- Takes charging current, 4 A, from a docking station's tongue into a robotic mower. Two face each other, so 40,000 a year.
- Datum: the axis of its M4 screw where it meets the mower's front wall; z points forward, x outward to the side.
- It seats on a flat pad over an O-ring groove 8.4 mm across. Two ribs, 11.4 mm apart and 1.2 mm high, stand beside the seat along x.
- The tongue comes in along z. Its live side face runs at x = 9 mm and ends 14 mm ahead of the wall; its tip is tapered.
- The tongue is 12 mm thick, centred 7 mm below the screw, give or take 2 mm.
- It must press on the tongue at every docking, outdoors and in the wet.

One strip of metal can be terminal, spring and contact face at once. Phosphor bronze conducts, springs and resists rain. It is blanked along the grain from 0.6 mm hard-rolled strip with a yield strength of at least 500 MPa, bent, and nickel plated.

The foot is 11 mm wide, so the ribs keep it from turning as the screw is tightened, and it covers the O-ring. The leaf stands up with its inner face at x = 8.2 mm; the tongue at 9 mm pushes it out by 0.8 mm. That stresses the bend at its foot to nearly 400 MPa, so softer strip could take a set and stop pressing. The contact force is still to be measured. The last 6 mm flares by 30° to lead the tongue in.

Above a 7 mm neck the leaf widens to 28 mm, 14 mm up and down from the screw. With the tongue at its lowest, 11 of its 12 mm still lie on the leaf. The narrow neck below bends more easily than a full-width leaf would.

The model, in FreeCAD:

```python
"""Charge contact. A leaf whose wide pad presses on the side of the station's tongue, at whatever height that comes in; its foot lies on z = 0."""

import math
import FreeCAD as App
import Part
from FreeCAD import Vector

SIDES = (-1, 1)  # the two sides of y = 0
CONTACT_W = 11
CONTACT_T = 0.6
CONTACT_REACH = 22
CONTACT_HOLE = 4.3
CONTACT_PAD_W, CONTACT_NECK = 28, 7


def polar(r, degrees, centre=(0, 0)):
    return centre[0] + r * math.cos(math.radians(degrees)), centre[1] + r * math.sin(math.radians(degrees))


CONTACT_FOOT, CONTACT_BEND_R, CONTACT_FLARE, CONTACT_TIP = (-6, 7), 1.2, 30, 6

t, mid = CONTACT_T, CONTACT_BEND_R + CONTACT_T / 2
knee = (CONTACT_FOOT[1] + mid, CONTACT_REACH - CONTACT_TIP)
tip = polar(CONTACT_TIP, 90 - CONTACT_FLARE, knee)

# centres of the two bends
foot_bend = (CONTACT_FOOT[1], t / 2 + mid)
knee_bend = (knee[0] + mid, knee[1] - mid * math.tan(math.radians(CONTACT_FLARE / 2)))


def leaf_side(offset):
    """Corners and arc midpoints of one side of the leaf, at offset from its middle line."""
    r1, r2 = mid + offset, mid - offset
    corners = [
        (CONTACT_FOOT[0], t / 2 - offset),
        polar(r1, -90, foot_bend),
        polar(r1, -45, foot_bend),
        polar(r1, 0, foot_bend),
        polar(r2, 180, knee_bend),
        polar(r2, 180 - CONTACT_FLARE / 2, knee_bend),
        polar(r2, 180 - CONTACT_FLARE, knee_bend),
        polar(offset, -CONTACT_FLARE, tip),
    ]
    return [Vector(x, -CONTACT_PAD_W / 2, z) for x, z in corners]


# up one side of the leaf and back down the other
up, down = leaf_side(t / 2), leaf_side(-t / 2)[::-1]
edges = []
for p, following in ((up, down), (down, up)):
    edges += [
        Part.makeLine(p[0], p[1]),
        Part.Arc(p[1], p[2], p[3]).toShape(),
        Part.makeLine(p[3], p[4]),
        Part.Arc(p[4], p[5], p[6]).toShape(),
        Part.makeLine(p[6], p[7]),
        Part.makeLine(p[7], following[0]),
    ]
# the arcs lie at different places in the two runs, but each run has the same order of edges
profile = Part.Face(Part.Wire(edges))
contact = profile.extrude(Vector(0, CONTACT_PAD_W, 0))

for s in SIDES:
    y0, y1 = sorted((s * CONTACT_W / 2, s * CONTACT_PAD_W))
    contact = contact.cut(Part.makeBox(30, y1 - y0, CONTACT_NECK + 1, Vector(-10, y0, -1)))
contact = contact.cut(Part.makeCylinder(CONTACT_HOLE / 2, 2, Vector(0, 0, -1)))

result = contact.removeSplitter()
Part.show(result)
```
